Soft, exchangeable gripper fingers need something firm to hold them to the metal linkage. Origin: the lower screw in the linkage's tongue, on its outer face; u away from the gripped object, v toward the fingertip.

- Tongue: 12 mm wide, 8 mm deep behind u = 0, ending at v = 15. M3 threads at v = 0 and 10, reached from outside.
- Finger: 28 mm wide, centred on the tongue. It has cross holes of Ø6.4 in 10 mm eyes at (−22, 2) and (8, 37.5); its root runs straight between them.
- A separate 3 mm plate closes one side, held by 2.9 mm tapping screws at both eyes and at (8, 5).
- Gripping face at u = −27, where the opposite finger meets it.
- Up to 60 N on the fingertip at v = 123.
- 400 a year, indoors.

The holder combines a block behind the tongue, a side plate and two cross posts. Printed in PA12 powder, that is one piece without tools, sensible at 400 a year.

The block is 13 mm deep and as wide as the finger. Two Ø3.4 holes, with the screw heads sunk 2 mm, bolt it to the tongue. Its top slants to stay clear of the finger's root. A 3 mm side plate stops 0.5 mm behind the gripping face, so that the fingers meet and not the plates.

Posts of Ø6 pass through the eyes. The tip load puts 60 × 121 / 46.5 = 156 N on the upper one. Held at one end only, it would see about 103 MPa, too much for PA12. With the separate plate screwed to its other end, it is about 26 MPa. So the posts run the full 28 mm, and each has a Ø2.3 pilot hole 9 mm deep, as has the block.

The model, in CadQuery:

```python
"""Left finger holder. x runs along u and y along v; the brief's origin, the lower tongue screw on the outer face, lies at (64, 139, 0)."""

import cadquery as cq

CLEARANCE = {2.5: 2.9, 3: 3.4, 4: 4.5, 5: 5.5, 6: 6.6}
TONGUE_Y = (56, 64)
TONGUE_SCREWS = (139, 149)
CHEEK = ((37.5, 130), (77, 130), (77, 182), (67, 182), (37.5, 146))
FIN_W = 28
CHEEK_T = 3
FIN_EYES = ((42, 141), (72, 176.5))
CHEEK_SCREW = (72, 144)

POST_R, EYE_R, PILOT_HOLE = 3, 5, 2.3

outside, top = CHEEK[1]

cheek = (
    cq.Workplane("XY", origin=(0, 0, -FIN_W / 2))
    .polyline(CHEEK)
    .close()
    .extrude(-CHEEK_T)
    .edges("|Z")
    .fillet(2)
)

web = (
    cq.Workplane("XY")
    .polyline([
        (TONGUE_Y[1], top),
        (outside, top),
        (outside, FIN_EYES[1][1] - EYE_R - 0.5),
        (FIN_EYES[1][0] - 2, FIN_EYES[1][1] - EYE_R - 0.5),
        (TONGUE_Y[1], FIN_EYES[1][1] - 12),
    ])
    .close()
    .extrude(FIN_W / 2, both=True)
    .edges("|Z and >X and <Y")
    .fillet(2)
)

posts = cq.Workplane("XY").pushPoints(FIN_EYES).circle(POST_R).extrude(FIN_W / 2, both=True)

holder = (
    cheek.union(web)
    .union(posts)
    .copyWorkplane(cq.Workplane("YZ", origin=(outside, 0, 0)))
    .pushPoints([(v, 0) for v in TONGUE_SCREWS])
    .cboreHole(CLEARANCE[3], 6, 2, depth=outside - TONGUE_Y[1])
    .copyWorkplane(cq.Workplane("XY", origin=(0, 0, FIN_W / 2)))
    .pushPoints([*FIN_EYES, CHEEK_SCREW])
    .hole(PILOT_HOLE, depth=9)
)

result = holder
```
